A moulded tool housing in two halves, parted down the middle, has an opening on top that needs a closing piece. Heights are from this part's underside.

- Opening: 27.3 mm along the tool, 21.3 mm across, corner radius 6.15 mm. The skin is about 5 mm up at the middle of its front and rear ends, and curves down to about 3.3 mm at its sides.
- Below the opening, at its front and rear ends, the housing has pockets that reach 2.1 mm further out, from -0.2 to 1.7 mm. There are none at the sides.
- The piece is laid in one half, and the other half closes over it. It must then stay in without screws or glue.
- A gear case lies 3.5 mm below.
- It meets thumbs, knocks, dust and warm air from the motor.
- 3,000 a year.

The housing can hold this piece by itself, so I give it a flange for the two pockets and nothing else to fasten. The flange is 1.5 mm thick and stands out 2 mm at front and rear. It has 0.2 mm of play above and below, and cannot lift once the halves are shut. The sides stay flush, because there are no pockets there.

Above it rises a cap of 27 x 21 mm, with 6 mm corners and 0.15 mm of gap all round at its foot. It is 6.7 mm high, so its top stands about 2 mm proud of the skin at the middle of its front and rear, and about 3.4 mm at the sides. Its top edge is rounded by 1 mm.

PA6-GF30 takes the knocks and the warmth. I hollow the cap from below to a 1.6 mm wall, which keeps it from sinking as it cools and leaves the space over the gear case free. With 1 degree of draft it leaves a plain two-part mould, gated at the flange, where the mark is hidden.

The part in FreeCAD (millimetres):

```python
"""Top cover."""

import math

import FreeCAD as App
import Part
from FreeCAD import Vector

COVER = (27, 21)
COVER_Z = 29.5
COVER_TOP = 36.2
COVER_FLANGE = 2


def cover_form(inset):
    height = COVER_TOP - COVER_Z - inset
    radius = 6 - inset
    draft = height * math.tan(math.radians(1))
    half_x = COVER[0] / 2 - inset
    half_y = COVER[1] / 2 - inset
    # Centres of the corner radii
    cx = half_x - radius
    cy = half_y - radius

    lengthwise = Part.Face(Part.makePolygon([
        Vector(-half_x, -cy, 0),
        Vector(half_x, -cy, 0),
        Vector(half_x - draft, -cy, height),
        Vector(-half_x + draft, -cy, height),
        Vector(-half_x, -cy, 0),
    ])).extrude(Vector(0, 2 * cy, 0))
    crosswise = Part.Face(Part.makePolygon([
        Vector(-cx, -half_y, 0),
        Vector(-cx, half_y, 0),
        Vector(-cx, half_y - draft, height),
        Vector(-cx, -half_y + draft, height),
        Vector(-cx, -half_y, 0),
    ])).extrude(Vector(2 * cx, 0, 0))

    corner = Part.makeCone(
        radius, radius - draft, height, Vector(0, 0, 0), Vector(0, 0, 1), 90
    )
    corners = [
        corner.rotated(Vector(0, 0, 0), Vector(0, 0, 1), angle).translated(Vector(x, y, 0))
        for angle, x, y in ((0, cx, cy), (90, -cx, cy), (180, -cx, -cy), (270, cx, -cy))
    ]

    form = lengthwise.multiFuse([crosswise] + corners).removeSplitter()
    top = max(form.Faces, key=lambda face: face.CenterOfMass.z)
    return form.makeFillet(1, top.Edges)


flange = Part.makeBox(
    COVER[0] + 2 * COVER_FLANGE,
    COVER[1],
    1.5,
    Vector(-COVER[0] / 2 - COVER_FLANGE, -COVER[1] / 2, 0),
)
cover = flange.fuse(cover_form(0)).cut(cover_form(1.6)).removeSplitter()

result = cover
Part.show(result)
```
